A plastic shower-chair seat needs steel under its front and sides and behind its back. This part gives it that; 20,000 a year.

It lies on two parallel 19 mm cross tubes, 249 mm apart, and is welded to them. Datum: middle of the front tube, in the plane of the two, which falls 1.7° toward the front. The seat's ribs are shaped for a 19 mm round and follow these lines: across the front at 74 mm ahead, round its two corners at 40 mm radius, along both sides at 170 mm from the middle, back to 283 mm, then up behind the back, leaning 15° rearward and 15° inward, to 282 mm from that corner. Two tabs are welded under the front, 118 mm each side of the middle.

Loads: 1,080 N spread along the front, or 300 N rearward on the back, 251 mm above the rear corners. Water reaches it every day.

The support lines join into one open path, so one tube can follow it with four bends and no joints. The ribs fix the outside at 19 mm. With a 1.2 mm wall in galvanised DX51D, the front bar sees 1,080 x 340 / 8 / 281 mm³ = 163 MPa if its corners give no help, and each riser 150 x 251 / 281 = 134 MPa. I take 220 MPa as yield. That leaves modest reserve in front, and a load test must prove the drain holes there, which raise the stress locally.

All four bends share a 40 mm centre-line radius, so one mandrel die makes them. The risers run 300 mm from the corner, just past the seat's ribs. Their ends are cut square and open, ready for stock plugs. The front lies lowest, so two 5 mm drains go through its underside, 100 mm each side of the middle: away from the peak at mid-span, and between the tabs.

CAD program (CadQuery, mm):

```python
"""Seat hoop. Its origin lies on the tube's own axis level, 19 mm above the datum in the plane of the cross tubes; y runs rearward."""

import cadquery as cq

TUBE_WALL = 1.2
RAIL_D = 19  # seat hoop and cross tubes
VENT_D = 5
HOOP_X = 170
HOOP_FRONT, HOOP_REAR = -74, 283  # its corners, from the front cross tube
HOOP_RISE, HOOP_TOE = 75, 15  # the rear bends, and their lean toward each other
HOOP_BACK = 300  # rear corner to the end
HOOP_R = 40
HOOP_DRAIN_X = 100  # under its front, which lies lowest, away from the peak at mid-span
RISERS = [
    cq.Location((side * HOOP_X, HOOP_REAR, 0))
    * cq.Location((0, 0, 0), (0, 1, 0), -side * HOOP_TOE)
    * cq.Location((0, 0, 0), (1, 0, 0), HOOP_RISE - 90)
    for side in (-1, 1)
]  # the hoop's rear corners, z toward its ends


def hoop_bar(d):
    """A round bar bent like the seat hoop."""
    ends = [place * cq.Location((0, 0, HOOP_BACK)) for place in RISERS]
    left, right = (
        [
            cq.Vector(*end.toTuple()[0]),
            cq.Vector(side * HOOP_X, HOOP_REAR, 0),
            cq.Vector(side * HOOP_X, HOOP_FRONT, 0),
        ]
        for side, end in zip((-1, 1), ends)
    )
    path = cq.Wire.makePolygon(left + right[::-1]).fillet(HOOP_R)
    return cq.Workplane(cq.Plane(ends[0])).circle(d / 2).sweep(path)


bar, bore = hoop_bar(RAIL_D), hoop_bar(RAIL_D - 2 * TUBE_WALL)
drains = (
    cq.Workplane("XY")
    .pushPoints([(-HOOP_DRAIN_X, HOOP_FRONT), (HOOP_DRAIN_X, HOOP_FRONT)])
    .circle(VENT_D / 2)
    .extrude(-RAIL_D)
)

result = bar.cut(bore).cut(drains)
```
